Two cross members, 600 a year, join the 12 mm side plates of a tilting welding positioner above its base and hold their inner faces 480 mm apart, because a toothed sector swings only 2 mm from one of them. Measured from the tilt axis, one is centred 32 mm ahead and the other 179 mm behind, where the plates end at 212 mm; swinging parts come down to 234 mm below the axis over the front one and 241 mm over the rear one. Each plate may carry 500 × 9.81 × 423 / 546 = 3.8 kN of the work's weight from a bearing centred 27 mm outside its mid-thickness, which tries to lean it outward, and grinding dust settles everywhere.

Length is the size that matters here: the tie sets the 480 mm gap, and with it the sector's 2 mm of running clearance. It is therefore a plain piece of S235 channel, sawn square at 480 mm and welded between the plates. Stock section needs no tooling and no folding.

The bearing's offset bends each plate outward with 3,800 × 27 = 103 N m. The channel is 63 mm wide and 40 mm high, with a section modulus of about 4,500 mm³ in that direction. If one tie took the whole moment, it would see 103,000 / 4,500 = 23 MPa. A flat bar of the same area would be much less stiff against this.

The section is low enough to stay under the swinging parts, and 63 mm gives a long weld at each end. It is fitted with its open side down, so dust cannot collect in it.

CAD program (build123d, mm):

```python
"""Upper tie, drawn with its open side up; z = 0 is the web's outer face, which is on top when fitted."""

from build123d import *

CHANNEL_W, CHANNEL_H, CHANNEL_WEB, CHANNEL_HEEL, CHANNEL_TOE, CHANNEL_ROOT = 63, 40, 4.8, 9, 5.5, 7.5  # GB/T 706 channel 6.3
UPRIGHT_IN = 240


def mirrored(half):
    """The corners of a section, from those of its right half."""
    return half + [(-c[0], *c[1:]) for c in half[::-1]]


def outline(plane, corners):
    """A sketch through corners (u, v) or (u, v, radius)."""
    points = [tuple(c[:2]) for c in corners]
    area = sum(a[0] * b[1] - a[1] * b[0] for a, b in zip(points, points[1:] + points[:1]))
    with BuildSketch(plane) as sketch:
        Polygon(*(points if area > 0 else points[::-1]), align=None)
        for u, v, radius in (c for c in corners if len(c) == 3):
            fillet(sketch.vertices().sort_by_distance((u, v, 0))[0], radius)
    return sketch.sketch


length = 2 * UPRIGHT_IN

side = CHANNEL_W / 2
half = [(side, 0), (side, CHANNEL_H), (side - CHANNEL_TOE, CHANNEL_H), (side - CHANNEL_HEEL, CHANNEL_WEB, CHANNEL_ROOT)]
with BuildPart() as p:
    extrude(outline(Plane.YZ, mirrored(half)), length / 2, both=True)

result = p.part
```
